We need a spring pin that breaks a drawn half shell loose from its forming post each time the press opens. Heights are from the post's flat base, which stands on a steel riser.

- A 24 mm pocket runs up to 56 mm. Above it a ground 12 mm bore continues to the post's crown at 87 mm.
- A compression spring, 20 mm outside and 15 mm inside, stands on the riser in the pocket. It is 50 mm tall with the pin up and pushes with about 90 N, rising to 180 N after 10 mm of travel.
- With the press open, the pin's tip stands at 97 mm. The 2 mm stainless sheet then pushes it down flush with the crown. A solid stop must follow 1 mm later.

The pin works in drawing oil and metal dust, at up to 20 strokes a minute, and no sharp edge may bear on the sheet. Two are needed a year.

The pin slides at every stroke in oil and dust, so it is turned from O1 tool steel, hardened and ground.

The shank is 11.95 mm in diameter, which leaves 0.05 mm of play in the bore. It rises 41 mm from the head's shoulder. With that shoulder against the pocket's roof at 56 mm, the tip stands at the required 97 mm.

The head is 22 mm across and 6 mm thick. It covers the 20 mm spring and still clears the pocket by 1 mm a side. Below it, a 12 mm tail keeps the spring upright. The tail is 39 mm long and ends 11 mm above the riser, so it lands there 1 mm after the working stroke.

A small groove at the root of the shank lets the grinding wheel finish the diameter right up to the head. The tip is rounded to 3 mm so that no sharp edge meets the sheet.

The pocket needs a drain at its foot. Drawing oil seeps down past the shank and can't get out under the post. The pin displaces 1.1 cm³ at each stroke, so without a drain a full pocket would lock it and dent the sheet. The riser's designer is therefore asked for a groove in the riser's top before the pins are fitted. It is 3 mm wide and 2 mm deep, and runs from under the spring to beyond the post's edge, clear of the screws. The spring bridges it, and the tail lands beside it on whole steel. The model below shows only the pin.

The part in OpenSCAD (millimetres):

```openscad
// Crown pin. z = 0 is the head's upper shoulder, 56 above the post's base with the pin up.

$fn = 96;

PUCK_BEVEL = 1;
ROOT_R = 0.5;  // inside corners and grinding reliefs of hardened pieces
SPRING_PIN_D = 12;
SPRING_PIN_TIP = 97;
EJECTOR_PLAY = 0.05;
EJECTOR_TIP_R = 3;
EJECTOR_TRAVEL = 11;
EJECTOR_HEAD = [22, 6];  // diameter, height
EJECTOR_TAIL_D = 12;
EJECTOR_SPRING_FITTED = 50;
EJECTOR_SHOULDER = EJECTOR_SPRING_FITTED + EJECTOR_HEAD[1];

r = (SPRING_PIN_D - EJECTOR_PLAY) / 2;
head = EJECTOR_HEAD[0] / 2;
tail = EJECTOR_TAIL_D / 2;
tip = SPRING_PIN_TIP - EJECTOR_SHOULDER;
seat = -EJECTOR_HEAD[1];
foot = EJECTOR_TRAVEL - EJECTOR_SHOULDER;

// Points of an arc about centre, from angle a to angle b.
function arc(centre, radius, a, b, steps = 24) =
    [for (i = [0:steps])
        let (t = a + (b - a) * i / steps)
        centre + radius * [cos(t), sin(t)]];

// A half-round groove where a ground diameter meets its shoulder.
function grinding_relief(r, z) = arc([r, z], ROOT_R, 270, 90, 48);

// Shank and tail meet at the head; the tail guides the spring and ends the travel.
module ejector_profile() {
    root = 2 * ROOT_R;
    polygon(concat(
        [[0, foot], [tail - PUCK_BEVEL, foot], [tail, foot + PUCK_BEVEL]],
        arc([tail + root, seat - root], root, 180, 90),
        [[head, seat], [head, 0]],
        grinding_relief(r, ROOT_R),
        arc([r - EJECTOR_TIP_R, tip - EJECTOR_TIP_R], EJECTOR_TIP_R, 0, 90),
        [[0, tip]]
    ));
}

rotate_extrude()
    ejector_profile();
```
